After each refit the vehicle is trimmed level in the water by moving painted brass weights fore and aft along its belly. I need the piece they bolt to. There are two per vehicle, so 24 a year.

It runs under a sealed aluminium tube, 350 mm outside and 780 long, whose wall mustn't be drilled. Each weight is 90 wide, 96 long and 30 thick, weighs 2.2 kg, and has two countersunk M8 x 40 screws 50 mm apart along the hull. Up to four hang on one rail, with shocks of 3 g. The belly skin's inner face has a radius of 227.5 mm about the tube's axis, and foam leaves 52 mm free each side of the centreline.

One degree of pitch takes about 0.85 N m, and we want to end within a degree of level. It is always wet.

With no holes allowed in the tube, the rail is bonded on. Its inner face is milled to the tube's curve with 0.1 mm for the adhesive. Over 30 x 700 mm, four weights at 3 g pull with only 260 N, about 0.01 MPa.

The weights decide the height. Their outer corners, 45 mm off centre, must stay inside the skin. With the rail's flat at 190 mm from the axis they reach √(220² + 45²) = 224.6 mm and clear it by 2.9 mm. That leaves 14.9 mm of metal at the centre, enough for the 10 mm of screw that comes through a weight.

Fourteen M8 threads at 50 mm match the weights' screws. One step moves 1.9 kg of submerged weight by 50 mm, or 0.93 N m, which is 1.1 degrees, so the nearest step lies within about 0.6. Aluminium 6061 bar matches the tube in expansion and in sea water. Bare brass would eat it there, so the rail is anodised, the weights' paint must be kept whole, and the stainless screws go in with a thread locker that keeps the sea from the threads.

The model, in build123d:

```python
"""Keel rail."""

from functools import cache
from typing import NamedTuple
from build123d import *

play = 0.1  # for the adhesive between tube and rail
tube_d = 350
keel_rail = (30, 700)
keel_r = 190
keel_pitch = 50
PITCH = {3: 0.5, 4: 0.7, 5: 0.8, 6: 1, 8: 1.25, 10: 1.5, 12: 1.75, 16: 2}


def rim(r, bearings, z, lean=0):
    """Places on a rim about Z, pointing outward."""
    return [Rot(0, 0, -a) * Pos(0, r, z) * Rot(lean - 90, 0, 0) for a in bearings]


class Drilling(NamedTuple):
    """A hole that runs down the Z of its place, and is drawn out along its Y by slot."""
    at: Location
    d: float
    depth: float
    tap: float = 0
    tap_depth: float = 0
    pitch: float = 0
    sink: float = 0
    ream: bool = False
    flat: bool = False
    point: bool = False
    slot: float = 0


def plain(places, d, depth, **more):
    return [Drilling(place, d, depth, **more) for place in places]


def tapped(places, m, depth, pitch=None):
    pitch = pitch or PITCH[m]
    return plain(places, round(m - pitch + 0.001, 1), depth + 3 * pitch, tap=m, tap_depth=depth, pitch=pitch)


def drill(holes, lofted=False):
    """Cuts the holes out of the part that is being built. A lofted shell is cut by spline surfaces, like its own."""
    cutters = []
    for h in holes:
        if h.tap:
            side = [(h.tap / 2, 1), (h.tap / 2, -h.tap_depth), (h.d / 2, -h.tap_depth)]
        elif h.sink:
            side = [(h.sink / 2 + 1, 1), (h.d / 2, (h.d - h.sink) / 2)]
        else:
            side = [(h.d / 2, 1)]
        corners = [(r, 0, z) for r, z in [(0, -h.depth - 0.3 * h.d * h.point), (h.d / 2, -h.depth), *side[::-1], (0, 1)]]
        half = Face(Wire.make_polygon(corners))
        if h.slot:
            end = Pos(0, h.slot / 2) * (Solid.revolve(half, 180, Axis.Z) + Solid.extrude(half, (0, -h.slot, 0)))
        cutters.append(h.at * (end + Rot(0, 0, 180) * end if h.slot else Solid.revolve(half, 360, Axis.Z)))
    add([cutter.transform_geometry(Matrix()) for cutter in cutters] if lofted else cutters, mode=Mode.SUBTRACT)


keel_rail_holes = tapped([p for z in range(keel_pitch // 2, keel_rail[1], keel_pitch) for p in rim(keel_r, [0], z)], 8, 18)


def keel_section():
    with BuildSketch() as sketch:
        Rectangle(keel_rail[0], keel_r, align=(Align.CENTER, Align.MIN))
        Circle(tube_d / 2 + play, mode=Mode.SUBTRACT)
    return sketch.sketch


@cache
def make_keel_rail():
    """The keel weights are moved along it until the vehicle floats level. Z runs aft along the tube's axis from the rail's front end, and Y points down."""
    with BuildPart() as rail:
        extrude(keel_section(), keel_rail[1])
        drill(keel_rail_holes)
    return rail.part


result = make_keel_rail()
```
